- Oval plug that bends a thin ball bearing, and through it a gear cup, by 0.25 mm out and in. z = 0 faces the drive insert.
- Bearing: inner race 45.2 bore, 48.4 outside, 6.35 wide, from z = 1.15 to 7.5; it must sit tight and have a stop on the insert's side. About 0.02 of radial clearance stays in it after pressing, and the cam must make up for that.
- Insert: two opposite lugs, 7.94 wide and 3 high, from 16.5 to 21 radius, enter from z = 0 and slide 0.3 either way.
- Hub: 26 mm barrel through the middle, up to 0.3 off centre.
- A loose washer, 35.5 across, lies on the face at z = 7.5.
- 3.8 N m at most, 5,600 rpm top, in grease.
- Make 10,000 a year.

The race sits still on the oval and nothing rolls on it, so the surface needs accuracy rather than hardness. Tempered 42CrMo4 bar is turned to a ring on a chucking stub, then the oval is finish-milled. Grinding an oval would add cost for no gain in wear.

The mean diameter is 45.22 mm. The 0.02 of press stretches the race by 0.02 / 45.2, about 90 MPa. The oval rises 0.26 mm: 0.25 for the cup and 0.01 for half the clearance. Its axes are 45.74 and 44.70 mm.

A round shoulder, 47.6 mm across and 1.15 thick, stops the race and stays below its 48.4 mm outside. The slot for the lugs runs along the short axis, 8 mm wide and 3.5 deep, half a millimetre more than the lugs need. A 26.6 mm bore lets the cam float 0.3 mm around the hub.

The part in CadQuery (millimetres):

```python
"""Cam. The oval plug of the wave generator, long axis along x, with the Oldham slot along its short axis."""

import cadquery as cq

WAVE = 0.25  # out and in, over the balls; a little under the module, so that over 20 teeth at each lobe share the load
EDGE = 0.3
CAM_PRESS = 0.02  # over the race's bore, tighter than k5; it stretches the thin race by 90 MPa
CAM_D = 45.2
INNER_RACE_W = 6.35
WAVE_CLEARANCE = 0.02  # what the press leaves of the bearing's radial clearance
CAM_WAVE = WAVE + WAVE_CLEARANCE / 2  # so the cam rises that much further than the cup
HUB_D = 26
FLOAT_BORE = HUB_D + 0.6  # cam and insert float on the hub
CAM_T, CAM_SHOULDER_D = 7.5, 47.6
LUG_W = 8
SLOT_DEPTH = 3.5
CAM_SHOULDER_T = CAM_T - INNER_RACE_W
ON_BASE = (True, True, False)


def oval_axes(diameter, wave):
    """Half the long and half the short axis of a ring of this diameter, bent out and in by wave."""
    return diameter / 2 + wave, diameter / 2 - wave


# Nothing rolls on the oval; it is finish-milled in tempered steel and graded to its bearing, not ground
cam = (
    cq.Workplane("XY")
    .workplane(offset=CAM_SHOULDER_T)
    .ellipse(*oval_axes(CAM_D + CAM_PRESS, CAM_WAVE))
    .extrude(INNER_RACE_W)
    .edges(">Z")
    .chamfer(EDGE)
    .union(cq.Workplane("XY").circle(CAM_SHOULDER_D / 2).extrude(CAM_SHOULDER_T))
    .cut(cq.Workplane("XY").circle(FLOAT_BORE / 2).extrude(CAM_T))
    .edges("%CIRCLE")
    .edges(cq.selectors.RadiusNthSelector(0))
    .chamfer(EDGE)
    .cut(cq.Workplane("XY").box(LUG_W, CAM_SHOULDER_D + 2, SLOT_DEPTH, centered=ON_BASE))
)

result = cam
```
